Two propellers a year, for a slow underwater vehicle: 1 m/s at 300 rpm, with about 8 N of thrust from 0.5 N m.

The datum is the hub's front face, which runs 0.2 mm behind a thrust washer. The shaft is 7.95 mm titanium, ends 29.2 mm aft of the datum, and has an M4 thread in its end. A 3 mm cross pin, 22 mm long, passes through the shaft 2 mm aft of the datum. The drive slips at 1.25 N m, so the propeller never sees more. The tail ahead of it ends at about 36 mm diameter, and the blades should stay inside the hull's 305 mm. It works in sea water and must come off with one tool.

At 300 rpm a 260 mm pitch would advance 1.3 m/s, which leaves 23% slip at 1 m/s. Two blades reach 254 mm diameter. They thin from about 5.5 mm near the hub to 1.5 mm at the tips, which trail the roots by 46°.

Twisted blades like these would need a mould or five-axis milling. For two a year, printing in PA12 needs neither; paint seals the surface.

The hub is 32 mm across, close to the tail's end, and tapers aft. The cross pin drops into a slot 3.8 mm deep in the front face, so it drives the hub and can't slide out. At 1.25 N m each half of the pin presses with 83 N on 21 mm², or 4 MPa. An M4 screw from behind clamps an 8 mm web against the shaft's end, and it is the only fastener to undo.

The model, in CadQuery:

```python
"""Propeller."""

from math import atan, cos, degrees, pi, sqrt
import cadquery as cq

CLEAR = {2: 2.4, 2.5: 2.9, 3: 3.4, 4: 4.5, 5: 5.5, 6: 6.6, 8: 9}  # ISO 273 medium
WASHER_T = 1.6  # ISO 7089, M6 and M8
DRIVE_PIN_D = 3
DRIVE_SLOT_DEEP = 3.8
TAIL_L = 915
LIP_L = 16
CAP_SHOULDER = 36
BULKHEAD_T = 12
BAYS = {"bow": 77, "bay": 324, "nose": 166, "tail": 155, "bladder": 255, "link": 86, "stern": 36, "eye": 16}  # between the faces
TAIL_FRAME_S = LIP_L + CAP_SHOULDER
TAIL_BULKHEAD_S = TAIL_FRAME_S + BAYS["tail"] + BULKHEAD_T  # aft faces
SERVO_BULKHEAD_T, FIN_FRAME_T, STERN_PLATE_T = 15, 24, 8
SERVO_BULKHEAD_S = TAIL_BULKHEAD_S + BAYS["bladder"] + SERVO_BULKHEAD_T
FIN_FRAME_S = SERVO_BULKHEAD_S + BAYS["link"] + FIN_FRAME_T
STERN_PLATE_S = FIN_FRAME_S + BAYS["stern"] + STERN_PLATE_T
STOCK_D = 7.95
BUSH_FLANGE_T = 2
BEARING = (8, 22, 7)  # 608
DRY_SHAFT_Z = 15
DRY_SPAN = 39
DRY_END_L = 17
BELL_L = 61
BELL_SOCKET = 15
BELL_Z = DRY_SHAFT_Z + 2 * BEARING[2] + DRY_SPAN + DRY_END_L - BELL_SOCKET
OUTER_MAGNET = (44, 36, 25)
MAGNET_Z = BELL_Z + BELL_L - OUTER_MAGNET[2]
WET_FLOOR = 3
PROP_SHAFT_L = 196
PROP_PIN_L = 22
PROP_S, HUB_D, HUB_L, HUB_TIP_D, HUB_WEB = TAIL_L + BUSH_FLANGE_T + WASHER_T + 0.2, 32, 55, 10, 8
PROP_PITCH, BLADE_AT = 260, 20
BLADE_ROWS = [(8, 0, 22, 6), (25, 1, 25, 5.5), (45, 5, 31, 5), (68, 13, 34, 4.2), (90, 24, 30, 3.4), (110, 35, 22, 2.6), (121, 42, 14, 2), (127, 46, 7, 1.5)]  # radius, skew, chord, thickness
PROP_SOCKET = MAGNET_Z + WET_FLOOR + PROP_SHAFT_L - (PROP_S - STERN_PLATE_S)
AFT = (0, 1, 0)
PORT = (1, 0, 0)


def turned(angle):
    return cq.Location((0, 0, 0), (0, 0, 1), angle)


def drilled(d, depth, z=0):
    return cq.Workplane("XY", origin=(0, 0, z)).circle(d / 2).extrude(depth)


def drive_slot(pin_length, play):
    """In a hub's face at z = 0, for a cross pin along X."""
    return (
        cq.Workplane("XY")
        .rect(pin_length + DRIVE_PIN_D, DRIVE_PIN_D + play)
        .extrude(DRIVE_SLOT_DEEP)
        .edges("|Z")
        .fillet(DRIVE_PIN_D / 2)
    )


def foil(chord, thick, edge=1.0):
    """A NACA four-digit section, nose at the origin, with a blunt trailing edge."""
    stations = [(1 - cos(pi * k / 10)) / 2 for k in range(1, 11)]
    side = [(chord * x, 5 * thick * (0.2969 * sqrt(x) - 0.126 * x - 0.3516 * x**2 + 0.2843 * x**3 - 0.1036 * x**4) + edge / 2 * x**2) for x in stations]
    points = side[::-1] + [(0, 0)] + [(x, -y) for x, y in side]
    return cq.Workplane("XY").spline(points).close().val()


def make_propeller():
    """z aft. The blades lie on one helix, and their tips trail."""
    sections = []
    for r, skew, chord, thick in BLADE_ROWS:
        pitch_angle = degrees(atan(PROP_PITCH / (2 * pi * r)))
        station = cq.Plane((r, 0, BLADE_AT + PROP_PITCH * skew / 360), AFT, PORT)
        place = turned(skew) * cq.Location(station) * turned(pitch_angle) * cq.Location((-chord / 2, 0, 0))
        sections.append(foil(chord, thick, 0.9).moved(place))
    blade = cq.Workplane(obj=cq.Solid.makeLoft(sections))

    hub = (
        cq.Workplane("XZ")
        .moveTo(0, 0)
        .lineTo(HUB_D / 2, 0)
        .radiusArc((HUB_TIP_D / 2, HUB_L), -3 * HUB_L)
        .lineTo(0, HUB_L)
        .close()
        .revolve(360, (0, 0), (0, 1))
    )
    return (
        hub.union(blade)
        .union(blade.rotate((0, 0, 0), (0, 0, 1), 180))
        .cut(drilled(STOCK_D + 0.25, PROP_SOCKET))
        .cut(drive_slot(PROP_PIN_L, 0.3))
        .cut(drilled(CLEAR[4], HUB_WEB, PROP_SOCKET))
        .cut(drilled(7.6, HUB_L, PROP_SOCKET + HUB_WEB))
    )


result = make_propeller()
```
